Closes the back of a robot's pedestal and carries its battery board. Heights are from the bench, widths from the centre line. The flat rear face is 114 mm wide, with an opening 88 mm wide from 30 to 151 mm up and M4 threads at ±50.5, at 30, 97 and 146 mm. A connector box begins at 154.2 mm. The board hangs behind on four M3 spacers at ±36, at 50 and 144 mm. Its five cells fill 51 x 87 mm about a height of 97 and must be reachable from outside. Their separate lid uses the two middle threads and ends 48 mm up. Two M10 hose unions with 13 mm nuts go below it. The hall is dusty; 800 a year.

The pedestal does not move, so mass is no concern, and 2 mm steel sheet resists dents better than aluminium of the same gauge. It is laser cut and painted, and sits on a foam gasket.

The plate is 112 mm wide and runs from 22 to 154 mm. That covers the opening and stops 0.2 mm short of the connector box. Four screws hold it at the corners. The two middle holes let the lid's screws through to the pedestal, so taking the lid off leaves the cover in place.

A 58 x 92 mm window clears the cells by 2.5 mm or more all round. The hose unions go in Ø10.4 holes at ±18 mm, 38 mm up. There their nuts, 15 mm over the corners, fit between the opening's sill and the lid's lower edge.

The model, in CadQuery:

```python
"""Rear cover."""

import cadquery as cq

CLEAR = {3: 3.4, 4: 4.5, 5: 5.5, 6: 6.6, 8: 9}


def grid(xs, ys):
    return [(x, y) for x in xs for y in ys]


def both(v):
    return (-v, v)


SHEET = 2
REAR_SCREW_Y = 50.5
REAR_COVER = (112, 22, 154)
AIR_SPOTS, UNION_THREAD = grid(both(18), (38,)), 10
BOARD_Z = 97
CELL_WINDOW = (58, 92)
BOARD_HOLES = grid(both(36), both(47))

w, z0, z1 = REAR_COVER

window = (
    cq.Workplane("XY", origin=(0, BOARD_Z, 0))
    .box(*CELL_WINDOW, SHEET, centered=(True, True, False))
    .edges("|Z")
    .fillet(2)
)

result = (
    cq.Workplane("XY", origin=(0, (z0 + z1) / 2, 0))
    .box(w, z1 - z0, SHEET, centered=(True, True, False))
    .edges("|Z")
    .fillet(4)
    .faces(">Z")
    .workplane(origin=(0, 0, 0))
    .pushPoints(grid(both(REAR_SCREW_Y), (30, BOARD_Z, 146)))
    .hole(CLEAR[4])
    .pushPoints(AIR_SPOTS)
    .hole(UNION_THREAD + 0.4)
    .pushPoints([(x, y + BOARD_Z) for x, y in BOARD_HOLES])
    .hole(CLEAR[3])
    .cut(window)
)
```
